60,000 a year of a hand-folded arm for a small quadcopter. It holds a motor high above its own beam, because another arm's hinge lies over the beam when all are folded.

Frame in mm: hinge axis at the origin, x toward the motor, z up from the underside; angles anticlockwise from x, seen from above.

- Overhead: from the hinge to x 71, nothing above z 10.7.
- Hinge post: 5.5 diameter, in a slot from z -0.2 to 10.5, its two stops 6.53 from the axis. An O-ring under the arm presses it up against the post's collar and ribs at z 10.3. The open stop bears on the +y flank, up to x 4.9.
- Spring tooth, 90° point, from z 5.5 up, at 139° with the arm open and 269° with it folded.
- Five wires, up to 0.8 thick, leave at 210°.
- Motor: x 89, seat z 14.1, 18 diameter, three M1.6 screws on a 9.2 circle; cap spigot 19.1 diameter, z 22.8 to 24.1.
- Lamp board, 18 x 8.6, at x 52.5.
- Bottom cover: screws at x 69.5, y 0 and x 89.8, y ±7.5.
- Sideways knock at the motor: 15 N.

The ceiling at z 10.7 sets the beam's depth: 10.3, which leaves 0.4. The motor's seat is higher than that, so the pod rises from the beam's end as a round tower to z 24.1. Its floor is a 1.1 mm disc at the seat, with the screws from below and a hole for the leads.

Beam and tower are one ABS moulding with 1.1 mm walls and 0.7° of draft, open underneath so that wires and lamp go in from below. The underside slopes up at 18° from 11 mm before the motor's axis.

A knock gives 15 x 89 = 1,335 N mm. The upright parts of the side walls, 8.3 high, carry it at about 13 MPa. The stop, only 4.9 from the axis, then presses with some 270 N. A rib from the journal meets it at 52°, and a cross web joins the walls beyond. That root remains to be tested.

The notches are cut at 139° and 269°, in line with the spring tooth. At a rounder 140° and 270° they would miss it by 1°, or 0.1 mm at its point, and the open arm could rest 1° short of its stop.

The part in CadQuery (millimetres):

```python
"""Rear left arm."""

import math
import cadquery as cq

WALL = 1.2
DRAFT = 0.7
FOLD = 130.0
JOURNAL = 5.6
JOURNAL_DRAFT = 0.06  # on the radius, from the waist to each end
LEAF_Z = (5.2, 10.2)
CLICK = 0.5
REAR_ARM = dict(length=89.0, open=49.0, z=9.7, deep=10.3, floor=14.1, slant=18.0, draft=DRAFT)
BEAM, BEAM_CHAMFER, POD, NECK_R, ARM_WALL = 6.5, 2.0, 11.0, 14.0, 1.1
SLANT_FROM = 11.0  # before the motor's axis
CUP, CUP_DEEP, CUP_DRAFT = 9.45, 10.0, 0.8  # the motor's room
POD_SCREW, BEAM_SCREW, COVER_BOSS = (0.8, 7.5), 19.5, 2.4
LAMP_X = 52.5
LAMP_BOARD = (18.0, 8.6, 0.8)
LAMP_Z = 3.6
LAMP_FIELD = (13.0, 4.5, 1.2)
PIPS, PIP, PIP_PITCH = {-1: 1, 1: 2}, 1.2, 2.2
STOP_WEB = (8.8, 3.2, 1.8)  # its place along the arm, the height of its arch and its thickness
WIRE_GAP = (210.0, 4.2, 4.9)  # direction, width and height of the wires' window in the root
MOTOR_BOLTS = 4.6
FIELD_DEEP = 0.15
S14 = dict(d=1.4, pilot=1.1, clear=1.6, head=2.9, boss=3.1)
M16_CLEAR = 1.8


def tan(degrees):
    return math.tan(math.radians(degrees))


def polar(r, degrees):
    return r * math.cos(math.radians(degrees)), r * math.sin(math.radians(degrees))


def outline(corners, inset=0.0, plane="XY", offset=0.0):
    """A closed outline through corners (u, v) or (u, v, radius), moved in by inset."""
    points = [cq.Vector(c[0], c[1]) for c in corners]
    turn = math.copysign(1, sum(a.cross(b).z for a, b in zip(points, points[1:] + points[:1])))
    sketch = cq.Workplane(plane).workplane(offset=offset)
    for k, corner in enumerate(corners):
        a = (points[k] - points[k - 1]).normalized()
        b = (points[(k + 1) % len(points)] - points[k]).normalized()
        tip = points[k] + cq.Vector(-a.y - b.y, a.x + b.x) * (turn * inset / (1 + a.dot(b)))
        start = tip
        if len(corner) == 3:
            bend = math.atan2(a.cross(b).z, a.dot(b))
            r = max(corner[2] - inset * turn * math.copysign(1, bend), 0.25)
            reach = r * math.tan(abs(bend) / 2)
            start = tip - a * reach
        sketch = sketch.lineTo(start.x, start.y) if k else sketch.moveTo(start.x, start.y)
        if len(corner) == 3:
            middle = tip + (b - a).normalized() * (math.hypot(r, reach) - r)
            end = tip + b * reach
            sketch = sketch.threePointArc((middle.x, middle.y), (end.x, end.y))
    return sketch.close()


def section(half):
    """The right half of a cross-section, with its mirror image."""
    return [*half, *((-y, z, *r) for y, z, *r in reversed(half))]


def rect(u0, u1, v0, v1, r=None):
    return [(u, v, r) if r else (u, v) for u, v in ((u0, v0), (u1, v0), (u1, v1), (u0, v1))]


def lofted(*wires):
    return cq.Workplane(obj=cq.Solid.makeLoft(list(wires), True))


def drafted(corners, start, end, draft=DRAFT):
    """An upright prism that has its outline at start and narrows toward end."""
    return lofted(
        outline(corners, offset=start).val(),
        outline(corners, abs(end - start) * tan(draft), offset=end).val(),
    )


def prism(corners, start, end, plane="XY"):
    return outline(corners, plane=plane, offset=start).extrude(end - start)


def profile(corners, y0=-80.0, y1=80.0):
    """A side view (x, z), drawn out from y0 to y1."""
    return prism(corners, -y1, -y0, "XZ")


def pin(x, y, start, end, d, draft=DRAFT):
    """A boss or core pin that is d across at its tip, which is end, and grows toward start."""
    high = abs(end - start)
    way = cq.Vector(0, 0, math.copysign(1, end - start))
    return cq.Workplane(obj=cq.Solid.makeCone(d / 2 + high * tan(draft), d / 2, high, cq.Vector(x, y, start), way))


def turned(half):
    """A profile (radius, z), turned about an upright axis."""
    return outline(half, plane="XZ").revolve(360, (0, 0, 0), (0, 1, 0))


def cross_rib(x, corners, root, tip, thick=WALL):
    """A thin rib across the body with the outline (y, z), thickening from the height tip to the height root."""
    thin, half = thick / 2, thick / 2 + abs(tip - root) * tan(0.55)
    return prism(corners, x - 2, x + 2, "YZ").intersect(
        profile([(x - half, root), (x + half, root), (x + thin, tip), (x - thin, tip)])
    )


NOTCH_APEX, NOTCH_Z = BEAM - CLICK - 0.2, LEAF_Z[0] + 0.1  # where the flanks of an arm's notch would meet, at its floor


def arm_outline(arm, z, inset=0.0):
    """Root, beam, flared neck and pod, at a height over the arm's underside."""
    inset += z * tan(arm["draft"])
    length, beam, pod, neck = arm["length"], BEAM - inset, POD - inset, NECK_R + inset
    lean = math.degrees(math.acos((BEAM + NECK_R) / (POD + NECK_R)))
    start = length - polar(POD + NECK_R, lean)[1]

    def on_neck(a, s):
        return start + polar(neck, a)[1], s * (BEAM + NECK_R - polar(neck, a)[0])

    return (
        cq.Workplane("XY", origin=(0, 0, z))
        .moveTo(0, beam)
        .threePointArc((-beam, 0), (0, -beam))
        .lineTo(*on_neck(0, -1))
        .threePointArc(on_neck(lean / 2, -1), on_neck(lean, -1))
        .threePointArc((length + pod, 0), on_neck(lean, 1))
        .threePointArc(on_neck(lean / 2, 1), on_neck(0, 1))
        .close()
        .val()
    )


def underside(arm, x):
    return max(x - arm["length"] + SLANT_FROM, 0) * tan(arm["slant"])


def under_arm(arm):
    """All that lies under the arm's underside."""
    knee, tip = arm["length"] - SLANT_FROM, arm["length"] + 40
    return profile([(-40, -30), (-40, 0), (knee, 0, 6.0), (tip, underside(arm, tip)), (tip, -30)], -50, 50)


def cover_screws(arm):
    """x, y and the height at which each boss of the cover meets the arm's."""
    spots = [(arm["length"] - BEAM_SCREW, 0), *((arm["length"] + POD_SCREW[0], s * POD_SCREW[1]) for s in (1, -1))]
    return [(x, y, underside(arm, x + 1.4) + COVER_BOSS) for x, y in spots]


def motor_screws():
    return [polar(MOTOR_BOLTS, a) for a in (0, 120, 240)]


def pod_radius(arm, z):
    return POD - z * tan(arm["draft"])


def cup(arm):
    return pin(arm["length"], 0, arm["floor"] + CUP_DEEP + 1, arm["floor"], 2 * CUP, CUP_DRAFT)


def arm_room(arm, wall=ARM_WALL):
    knee = arm["deep"] - BEAM_CHAMFER - 0.42 * wall
    return lofted(
        arm_outline(arm, -1, wall),
        arm_outline(arm, knee, wall),
        arm_outline(arm, arm["deep"] - wall, BEAM_CHAMFER + 0.42 * wall),
    ).union(
        pin(arm["length"], 0, knee - 0.5, arm["floor"] - wall, 2 * (pod_radius(arm, arm["floor"]) - wall - 0.14), 1.0)
    )


def wire_window(hand):
    angle, wide, high = WIRE_GAP
    window = drafted(rect(BEAM - 1.9, BEAM + 1, -wide / 2, wide / 2), -1, high, draft=1)
    return window.rotate((0, 0, 0), (0, 0, 1), hand * angle)


def wire_hole(arm):
    return prism(rect(arm["length"] - CUP + 0.5, arm["length"] - 6.0, -2.0, 2.0, 0.8), arm["floor"] - 2, arm["floor"] + 1)


def lamp_fields(arm):
    long, high, corner = LAMP_FIELD
    sides = prism(
        section([(BEAM + FIELD_DEEP, 0), (BEAM + FIELD_DEEP - (high + 1) * tan(arm["draft"]), high + 1)]),
        0, arm["length"], "YZ",
    )
    return sides.intersect(
        profile([(LAMP_X + u, *rest) for u, *rest in section([(long / 2, 0), (long / 2 - 0.1, high, corner)])])
    )


arm = REAR_ARM
hand = 1

length, deep, floor = arm["length"], arm["deep"], arm["floor"]
knee, top, notches = deep - BEAM_CHAMFER, floor + CUP_DEEP, (hand * (90 + arm["open"]), hand * (90 + arm["open"] + FOLD))

body = (
    lofted(arm_outline(arm, 0), arm_outline(arm, knee), arm_outline(arm, deep, BEAM_CHAMFER))
    .union(pin(0, 0, knee, deep, 2 * (BEAM - deep * tan(arm["draft"]) - 0.02), arm["draft"]))
    .union(pin(length, 0, knee, top, 2 * (pod_radius(arm, top) - 0.02), arm["draft"]))
    .union(lamp_fields(arm))
    .cut(arm_room(arm))
    .cut(cup(arm))
)

# Journal, screw bosses, and stubs on the walls for the cover and the lamp board
body = body.union(turned([(0, 0), (JOURNAL / 2 + 1.0, 0), (JOURNAL / 2 + 1.1, deep - 0.5), (0, deep - 0.5)]))
for x, y, z in cover_screws(arm):
    r = S14["boss"] / 2
    if y:
        v0, v1 = sorted((y - math.copysign(r, y), math.copysign(POD + 1, y)))
        boss = drafted(rect(x - r, x + r, v0, v1, r - 0.05), z, floor - 0.5, draft=-DRAFT)
        boss = boss.intersect(pin(length, 0, 0, floor, 2 * POD - 1.4))
    else:
        boss = pin(x, y, deep - 0.5, z, 2 * r)
    body = body.union(boss)
backing = drafted(rect(JOURNAL / 2 + 0.5, BEAM - 0.6, -1.0, 1.0), LEAF_Z[0] - 0.7, deep - 0.5, draft=-DRAFT)
for angle in notches:
    body = body.union(backing.rotate((0, 0, 0), (0, 0, 1), angle))

# Webs carry the stops' force from wall to wall, and arch over the wires
web_x, arch, thick = STOP_WEB
web = [
    *section([(BEAM - 0.7, ARM_WALL), (BEAM - 0.7, knee - 0.3), (BEAM - 2.3, deep - 0.7)]),
    (-4.45, ARM_WALL), (-4.4, arch, 1.0), (-1.6, arch, 1.0), (-1.55, ARM_WALL),
]
body = (
    body.union(cross_rib(web_x, [(hand * y, *rest) for y, *rest in web], deep, ARM_WALL, thick))
    .union(drafted(rect(JOURNAL / 2 + 0.5, 14, -0.6, 0.6), ARM_WALL, deep - 0.5, draft=-0.55))
    .union(
        drafted(rect(JOURNAL / 2 + 0.5, BEAM + 0.5, -0.6, 0.6), ARM_WALL, deep, draft=-0.55)
        .rotate((0, 0, 0), (0, 0, 1), hand * 52)
        .intersect(arm_room(arm, 0.6))
    )
)
for x, reach, z in (
    (14, 1.0, ARM_WALL),
    (32, 1.0, ARM_WALL),
    *((LAMP_X + s * 5, 2.4, LAMP_Z + LAMP_BOARD[2] + 0.05) for s in (1, -1)),
):
    inner = BEAM - ARM_WALL - reach
    rib = cross_rib(
        x,
        [(inner, z), (BEAM - 0.7, z), (BEAM - 0.7, knee - 0.3), (BEAM - 2.3, deep - 0.7), (inner - 0.3, deep - 0.7)],
        deep, z,
    )
    body = body.union(rib).union(rib.mirror("XZ"))

body = body.cut(under_arm(arm))
body = body.cut(
    turned([
        (0, -1), (JOURNAL / 2 + 0.3, -1), (JOURNAL / 2 + 0.3, 0), (JOURNAL / 2 + JOURNAL_DRAFT, 0.3),
        (JOURNAL / 2, deep / 2), (JOURNAL / 2 + JOURNAL_DRAFT, deep - 0.3),
        (JOURNAL / 2 + 0.3, deep), (JOURNAL / 2 + 0.3, deep + 1), (0, deep + 1),
    ])
)
for x, y, z in cover_screws(arm):
    body = body.cut(pin(x, y, z - 0.5, z + 3.7, S14["pilot"] - 0.05))

# Motor floor: the shaft's end, three screws and the leads
motor_holes = (
    cq.Workplane("XY", origin=(length, 0, floor - ARM_WALL - 0.2))
    .circle(2.0)
    .pushPoints(motor_screws())
    .circle(M16_CLEAR / 2)
    .extrude(2)
)
body = body.cut(motor_holes).cut(wire_hole(arm)).cut(wire_window(hand))

# The detent's notches, in line with the spring tooth when the arm is open and folded
notch = drafted(
    [(NOTCH_APEX, 0, 0.4), (BEAM + 1, -CLICK - 1.2), (BEAM + 1, CLICK + 1.2)], NOTCH_Z, deep + 1, draft=-0.55
)
for angle in notches:
    body = body.cut(notch.rotate((0, 0, 0), (0, 0, 1), angle))

# Two pips on top, to match the two on each propeller blade that belongs on this arm
for k in range(PIPS[hand]):
    body = body.union(pin(length - POD - 4 - k * PIP_PITCH, 0, deep - 0.3, deep + 0.3, PIP, 10))

result = body
```
